Design the first link of a SCARA robot, 1,500 a year. Datum: the shoulder axis, x to the elbow, z from the bench.

- Shoulder, from below: reducer output Ø85, face at z = 180, sixteen M4 on Ø77, and on the same circle a Ø4 diamond pin, 11.25° from x towards +y.
- Elbow at x = 300, from above: output Ø70, face at z = 215, sixteen M3 on Ø62, and on the same circle a Ø3 diamond pin, 11.25° from x towards −y. Both reducers are open towards the link, which must keep their grease in. A screw on this axis must be reachable from below.
- Stop block underneath, z = 172: two Ø11 spigots, 5 long, with M5 screws, at x = 69.5 and 104.5. A crash brings 19 kN sideways.
- Two M8 stop screws at x = 230, y = ±11, heads seated at z = 224.5; up to 8 kN.

Room: above z = 171; below 223 within 50 mm of the elbow axis, below 225 from there out to 86 mm, below 231 elsewhere. Two neighbours at the sides reach into the link's height. A Ø48 gland stands on the base up to z = 199, with a Ø25 conduit rising out of it, 126 mm from the shoulder axis and straight behind the link's middle position; in a crash the link swings 137.5° to either side. The next link's Ø60 nose, 300 mm from the elbow axis, hangs down to z = 186, with a shaft and its Ø35 collar below, and folds in to 158.6°. Pressing at the tool twists the link by 105 N m and bends it by 210. Drive torque peaks at 178 N m.

Twist governs, since a level arm droops at the tool when its link winds up. A deep closed box resists that best, so I use the height from z = 172 to 222 and cast a trough that a 3 mm plate closes. Diagonal ribs, 7 mm thick at the plate and 9.7 at the roof, brace the 6 mm walls, and thirteen M4 threads along the edge tie the plate in.

A356 in a gravity die suits 1,500 a year and the mix of thick hubs and thin walls. It must be heat-treated to T6: in a crash the spigots, whose tips are chamfered by 0.5 mm, press 19,000 / (2 × 11 × 4.5) = 192 MPa on their holes. The alloy yields at about 185 MPa in T6, so the holes may be slightly dented and must be gauged before a new block goes on; as cast it yields at about 100, and they would be crushed. All cast walls have 2° of draft. The seats of the reducers and the stop block carry 1.5 mm for milling.

The outline tapers from 128 mm at the shoulder to 106 at the elbow. The shoulder screws go in from above, in capped holes, and the elbow screws from a well below. An M16 plug hole on the elbow axis reaches the hidden screw. The stop block sits on a rib, milled to 22 mm wide at the seat, which carries the blow into the shoulder hub.

The model, in CadQuery:

```python
"""Inner arm."""

from math import asin, atan2, copysign, cos, degrees, hypot, radians, sin, tan
import cadquery as cq

INNER_L = 300
STOCK = 1.5  # left on the castings for machining


def circle(d, count, start=0.0, centre=(0, 0)):
    """The places of a bolt circle."""
    return [(centre[0] + d / 2 * cos(a), centre[1] + d / 2 * sin(a)) for a in (radians(start + 360 * k / count) for k in range(count))]


def paired(*places):
    """Each place, and its twin across the link's middle."""
    return [(x, side * y) for x, y in places for side in (-1, 1)]


PITCH = {3: 0.5, 4: 0.7, 5: 0.8, 6: 1, 8: 1.25, 16: 1.5}
CLEAR = {3: 3.4, 4: 4.5, 5: 5.5, 8: 9}
LEAD_IN = 0.5
INDEX_D, INDEX_L = 1.6, 3.5  # zero marks of both arm joints
ARM_LOW, ARM_TOP, ARM_DRAFT = 172, 222, 2
SHOULDER_R, ELBOW_R = 64, 53
ARM_WALL, ARM_RIB, SHOULDER_HUB = 6, 6.5, 48
ARM_DIAGONALS = [(95, 0), (160, 52), (225, 0)]  # these ribs and the screwed-on plate keep the arm from twisting
SHOULDER_SEAT = 180
CAP_SEAT = 207
CAP_D = 8
SMALL_CAP_AT, SMALL_CAP_D, SMALL_CAP_SEAT = (61, 0), 6, 216  # it shuts an M5 thread for the shipping strap
ELBOW_SEAT, ELBOW_SCREW_SEAT, ELBOW_WELL = 215, 202, 74
ELBOW_FLOOR = 207
PLUG_THREAD = 16
ARM_RECESS = 5.5
ARM_BOSS_W = 11
ARM_SIDE_SCREWS = paired((75, 50.5), (112, 49.5), (160, 47.5), (208, 46), (250, 44.5))
ARM_PLATE_SCREWS = [*ARM_SIDE_SCREWS, *paired((INNER_L, 43)), (INNER_L + 43, 0)]
ARM_STOPS, ARM_STOP_H, ARM_STOP_PAD = paired((230, 11)), 2.5, (16, 38)
BLOCK_X = 87
BLOCK_PITCH = 35
BLOCK_SPIGOT = (11, 5)
BLOCK_RIB, BLOCK_RIB_END = 22, 112  # its seat on the arm
THREAD_L = dict(arm_plate=10.5, block=17, strap=10, stop=18)
SIZE_25 = dict(out=85, out_bolts=77, wave=62, screw=4)
SIZE_20 = dict(out=70, out_bolts=62, wave=50, screw=3)
OUTPUT_SCREWS = 16
DOWEL_DEPTH = 6  # a pilot centres each reducer's output, and a diamond pin of the screws' size clocks it


def belted(r0, r1, distance, z0, z1):
    """Two circles on the x axis and the tangents between them, from one height to another."""
    lean = asin((r0 - r1) / distance)
    a, b = (r0 * sin(lean), r0 * cos(lean)), (distance + r1 * sin(lean), r1 * cos(lean))
    return (
        cq.Workplane(origin=(0, 0, z0))
        .moveTo(*a)
        .threePointArc((-r0, 0), (a[0], -a[1]))
        .lineTo(b[0], -b[1])
        .threePointArc((distance + r1, 0), b)
        .close()
        .extrude(z1 - z0)
    )


def oblong(x0, x1, half, z0, z1, y=0.0):
    return cq.Workplane(origin=((x0 + x1) / 2, y, z0)).box(x1 - x0, 2 * half, z1 - z0, centered=(True, True, False))


def leaning(height, draft):
    return height * tan(radians(draft))


def drafted(prism, z0, z1, draft):
    """An upright prism with smooth sides, made to narrow on the way from z0 to z1."""
    inset, up = leaning(z1 - z0, draft), cq.Vector(0, 0, z1 - z0)
    faces, rim = [], []
    for side in prism.Faces():
        out = side.normalAt()
        if abs(out.z) > 0.5:
            if out.z < 0:
                faces.append(side)
            continue
        foot = min(side.Edges(), key=lambda e: e.Center().z)
        a, m, b = (foot.positionAt(t) for t in (0, 0.5, 1))
        if side.geomType() == "PLANE":
            shift = up - out * inset
            faces.append(cq.Face.makeFromWires(cq.Wire.makePolygon([a, b, b + shift, a + shift], close=True)))
            rim.append(cq.Edge.makeLine(a + shift, b + shift))
        else:
            # an arc keeps its centre and changes its radius, which makes a cone
            c = foot.arcCenter()
            radius = (a - c).Length
            scale = 1 - copysign(inset / radius, out.dot(m - c))
            a1, m1, b1 = (c + (p - c) * scale + up for p in (a, m, b))
            section = cq.Face.makeFromWires(cq.Wire.makePolygon([a, a1, a + up], close=True))
            axis = (a - c).cross(m - c)
            wedge = cq.Solid.revolve(section, degrees(foot.Length() / radius), c, c + axis)
            faces += [f for f in wedge.Faces() if f.geomType() == "CONE"]
            rim.append(cq.Edge.makeThreePointArc(a1, m1, b1))
    faces.append(cq.Face.makeFromWires(cq.Wire.combine(rim, 1e-5)[0]))
    return cq.Workplane(obj=cq.Solid.makeSolid(cq.Shell.makeShell(faces)))


def turned(profile, at=(0, 0)):
    """Revolves a closed row of (radius, z) about an upright axis."""
    return cq.Workplane("XZ", origin=(*at, 0)).polyline(profile).close().revolve(360, (0, 0, 0), (0, 1, 0))


def bore(d, z0, z1, at=(0, 0), lead=LEAD_IN):
    """A bore entered at z0, with its lead-in."""
    way = 1 if z1 > z0 else -1
    return turned([(0, z0), (d / 2 + lead, z0), (d / 2, z0 + way * lead), (d / 2, z1), (0, z1)], at)


def holes(places, d, z0, z1):
    """Holes of one size between two heights."""
    return cq.Workplane(origin=(0, 0, min(z0, z1))).pushPoints(places).circle(d / 2).extrude(abs(z1 - z0))


def tapped(places, d, z0, z1):
    """Blind threads from z0 to z1, in core holes that go two pitches deeper."""
    way = 1 if z1 > z0 else -1
    return holes(places, d, z0, z1).union(holes(places, d - PITCH[d], z0, z1 + way * 2 * PITCH[d]))


def reamed(places, d, z0, z1):
    """Blind dowel holes from z0 to z1, in drilled holes that go 2 deeper."""
    return holes(places, d, z0, z1).union(holes(places, d - 0.2, z0, z1 + (2 if z1 > z0 else -2)))


def output_dowel(g, side=1, centre=(0, 0)):
    return circle(g["out_bolts"], 1, side * 180 / OUTPUT_SCREWS, centre)


def arm_plan(grow, z0, z1):
    return belted(SHOULDER_R + grow, ELBOW_R + grow, INNER_L, z0, z1)


def arm_skin():
    z0, z1 = ARM_LOW - STOCK, ARM_TOP
    skin = drafted(arm_plan(0, z0, z1).val(), z0, z1, ARM_DRAFT).faces(">Z").edges().fillet(1.5)
    for x, y in ARM_STOPS:
        skin = skin.union(cq.Workplane(obj=cq.Solid.makeCone(10.5, 7, ARM_STOP_H, cq.Vector(x, y, ARM_TOP))))
    return skin


def stepped_core(z, steps, at):
    """A round core that enters at z and narrows by (diameter, end height) steps."""
    profile = [(0, z)]
    for d, end in steps:
        profile += [(d / 2, z), (d / 2 - leaning(abs(end - z), 2), end)]
        z = end
    return turned(profile + [(0, z)], at)


def arm_lower_cores():
    """The pockets between the ribs, the grease room of the shoulder and the well under the elbow."""
    z0, z1 = ARM_LOW - STOCK, ARM_TOP - ARM_WALL
    pockets = (
        arm_plan(-ARM_WALL, z0, z1)
        .cut(holes([(0, 0)], 2 * SHOULDER_HUB, z0, z1))
        .cut(holes([(INNER_L, 0)], 2 * (ELBOW_R - ARM_WALL + 1), z0, z1))
        .cut(oblong(INNER_L - 32, INNER_L + 2 * ELBOW_R, 2 * ELBOW_R, z0, z1))
        .cut(oblong(-ARM_RIB / 2, ARM_RIB / 2, 1.5 * SHOULDER_R, z0, z1))
    )
    for x0, x1, width in ((-SHOULDER_R, 0, ARM_RIB), (0, BLOCK_RIB_END + STOCK, BLOCK_RIB + 2 * STOCK), (ARM_DIAGONALS[-1][0], INNER_L, ARM_RIB)):
        pockets = pockets.cut(oblong(x0, x1, width / 2, z0, z1))
    for side in (-1, 1):
        for (x0, y0), (x1, y1) in zip(ARM_DIAGONALS, ARM_DIAGONALS[1:]):
            length, angle = hypot(x1 - x0, y1 - y0), degrees(atan2(side * (y1 - y0), x1 - x0))
            rib = cq.Workplane(origin=((x0 + x1) / 2, side * (y0 + y1) / 2, z0)).slot2D(length + ARM_RIB, ARM_RIB, angle).extrude(z1 - z0)
            pockets = pockets.cut(rib)
    for x, y in ARM_SIDE_SCREWS:  # bosses on the wall, and a gusset where the diagonals meet it
        out = copysign(ARM_BOSS_W / 2, y)
        if x == ARM_DIAGONALS[1][0]:
            corners = [(x - ARM_BOSS_W, y - out), (x + ARM_BOSS_W, y - out), (x, y + out)]
            boss = cq.Workplane(origin=(0, 0, z0)).polyline(corners).close().extrude(z1 - z0)
        else:
            boss = oblong(x - ARM_BOSS_W / 2, x + ARM_BOSS_W / 2, ARM_BOSS_W, z0, z1, y + out)
        pockets = pockets.cut(boss)
    pad_x, (pad_l, pad_w) = ARM_STOPS[0][0], ARM_STOP_PAD
    pockets = pockets.cut(oblong(pad_x - pad_l / 2, pad_x + pad_l / 2, pad_w / 2, z0, z1))
    pockets = pockets.edges("|Z").fillet(4)

    cores = [drafted(pocket, z0, z1, ARM_DRAFT) for pocket in pockets.solids().vals()]
    cores.append(stepped_core(z0, [(SIZE_25["out"] - 2 * STOCK, SHOULDER_SEAT - STOCK), (SIZE_25["wave"] - 2, z1)], (0, 0)))
    cores = [core.faces(">Z").edges().fillet(2) for core in cores]
    cores.append(stepped_core(z0, [(ELBOW_WELL - 2 * STOCK, ELBOW_SCREW_SEAT - STOCK)], (INNER_L, 0)))
    return cores


def arm_casting():
    grease_room = (
        stepped_core(ARM_TOP, [(SIZE_20["out"] - 2 * STOCK, ELBOW_SEAT + STOCK), (SIZE_20["wave"] - 2, ELBOW_FLOOR)], (INNER_L, 0))
        .faces("<Z")
        .edges()
        .fillet(3)
    )
    casting = arm_skin()
    for core in [*arm_lower_cores(), grease_room]:
        casting = casting.cut(core)
    return casting


def arm_plate_plan(z0, z1):
    """Forked round the stop block's seat."""
    seat = oblong(0, BLOCK_RIB_END, BLOCK_RIB / 2, z0, z1).edges("|Z").fillet(4)
    return (
        arm_plan(-ARM_WALL + 2.5, z0, z1)
        .cut(oblong(-2 * SHOULDER_R, SHOULDER_R + 1, 2 * SHOULDER_R, z0, z1))
        .cut(seat)
        .edges("|Z and <X")
        .fillet(8)
    )


BLOCK_SCREWS, SPIGOT_FLOOR = [(BLOCK_X + s * BLOCK_PITCH / 2, 0) for s in (-1, 1)], ARM_LOW + BLOCK_SPIGOT[1] + 0.5
SHOULDER_SCREWS = circle(SIZE_25["out_bolts"], OUTPUT_SCREWS)
ELBOW_SCREWS = circle(SIZE_20["out_bolts"], OUTPUT_SCREWS, centre=(INNER_L, 0))
SHOULDER_INDEX, ELBOW_INDEX = (0, SHOULDER_R - 0.1), (INNER_L, ELBOW_R - 1.7)

recess = ARM_LOW + ARM_RECESS
arm = (
    arm_casting()
    .cut(oblong(-2 * SHOULDER_R, INNER_L + 2 * ELBOW_R, 2 * SHOULDER_R, ARM_LOW - 10, ARM_LOW))
    # shoulder: seat of the reducer's output, and sixteen capped screws
    .cut(bore(SIZE_25["out"], ARM_LOW, SHOULDER_SEAT))
    .cut(holes(SHOULDER_SCREWS, CLEAR[4], SHOULDER_SEAT, ARM_TOP))
    .cut(holes(SHOULDER_SCREWS, CAP_D, CAP_SEAT, ARM_TOP))
    .cut(holes([SMALL_CAP_AT], SMALL_CAP_D, SMALL_CAP_SEAT, ARM_TOP))
    .cut(tapped([SMALL_CAP_AT], 5, SMALL_CAP_SEAT, SMALL_CAP_SEAT - THREAD_L["strap"]))
    .cut(reamed(output_dowel(SIZE_25), SIZE_25["screw"], SHOULDER_SEAT, SHOULDER_SEAT + DOWEL_DEPTH))
    # elbow
    .cut(bore(SIZE_20["out"], ARM_TOP, ELBOW_SEAT, (INNER_L, 0)))
    .cut(holes([(INNER_L, 0)], ELBOW_WELL, ARM_LOW, ELBOW_SCREW_SEAT))
    .cut(holes(ELBOW_SCREWS, CLEAR[3], ELBOW_SCREW_SEAT, ELBOW_SEAT))
    .cut(reamed(output_dowel(SIZE_20, -1, (INNER_L, 0)), SIZE_20["screw"], ELBOW_SEAT, ELBOW_SEAT - DOWEL_DEPTH))
    .cut(holes([(INNER_L, 0)], PLUG_THREAD, ELBOW_SCREW_SEAT, ELBOW_FLOOR))
    .cut(tapped(ARM_STOPS, 8, ARM_TOP + ARM_STOP_H, ARM_TOP + ARM_STOP_H - THREAD_L["stop"]))
    # underside
    .cut(arm_plate_plan(ARM_LOW, recess))
    .cut(tapped(ARM_PLATE_SCREWS, 4, recess, recess + THREAD_L["arm_plate"]))
    .cut(holes(BLOCK_SCREWS, BLOCK_SPIGOT[0], ARM_LOW, SPIGOT_FLOOR))
    .cut(tapped(BLOCK_SCREWS, 5, ARM_LOW, ARM_LOW + THREAD_L["block"]))
    .cut(holes([SHOULDER_INDEX], INDEX_D, ARM_LOW, ARM_LOW + INDEX_L))
    .cut(holes([ELBOW_INDEX], INDEX_D, ARM_TOP - INDEX_L, ARM_TOP))
)

result = arm
```
